- Six of these carry the heater tray and the plate holder of a laboratory instrument above its base plate.
- The base plate's top is the datum. The tray, a glass-polyester laminate, rests 29 mm above it.
- From below, an M3 screw comes through the base plate and reaches 8 mm above the datum.
- From above, on the same axis, another M3 screw clamps plate holder and tray. It reaches 4.5 mm below the tray's underside.
- A user may press on the plate holder with 50 N. The tray's laminate must not be crushed by the screw's clamping force, about 1 kN.
- Heated parts are close by, and spilled reagent or ethanol may run down.
- 1,800 a year.

Two screws on one axis and two parallel end faces make this a turned part. I choose 303 stainless: it cuts freely, and spills don't harm it.

The length is the 29 mm between the faces. The diameter is set by the laminate. A 12 mm bar leaves about 104 mm² round the screw's hole in the tray, so 1 kN of clamping presses with about 10 MPa. The user's 50 N adds almost nothing.

Each end is drilled and tapped M3 just past its screw's tip: 8.75 mm of thread below, 5.25 mm above. About 13 mm of solid bar remains between the two holes, so the screws cannot meet. A sawn blank is faced, drilled and tapped at each end, and the outside stays as plain bar.

CAD program (FreeCAD, mm):

```python
"""Post."""

import FreeCAD as App
import Part
from FreeCAD import Vector

BASE_Z = 38.5
BASE_T = 6
FLOOR = BASE_Z + BASE_T
DECK = 102
LOCATOR_H = 16.5
STRIP_Z = 83
GIVE = 0.5
TRAY_T = 9
TRAY_TOP = STRIP_Z - GIVE
TRAY_Z = TRAY_TOP - TRAY_T
POST_D = 12
UP, DOWN = Vector(0, 0, 1), Vector(0, 0, -1)

# diameter, length, height of the seat under the head, direction of the screw
SCREWS = {
    "Post screw": (3, 14, BASE_Z, UP),
    "Locator screw": (3, 45, DECK + LOCATOR_H - 4.5, DOWN),
}
THREAD_PITCH = {3: 0.5, 4: 0.7, 5: 0.8}


def bore(shape, d, depth, z, way):
    return shape.cut(Part.makeCylinder(d / 2, depth, Vector(0, 0, z - FLOOR), way))


def tap(shape, *names):
    """Tapped 1.5 pitches past the screw's tip and drilled 2 further."""
    for name in names:
        d, length, z, way = SCREWS[name]
        shape = bore(shape, d, length + 1.5 * THREAD_PITCH[d], z, way)
        shape = bore(shape, d - THREAD_PITCH[d], length + 3.5 * THREAD_PITCH[d], z, way)
    return shape


post = Part.makeCylinder(POST_D / 2, TRAY_Z - FLOOR)
result = tap(post, "Post screw", "Locator screw")
Part.show(result)
```
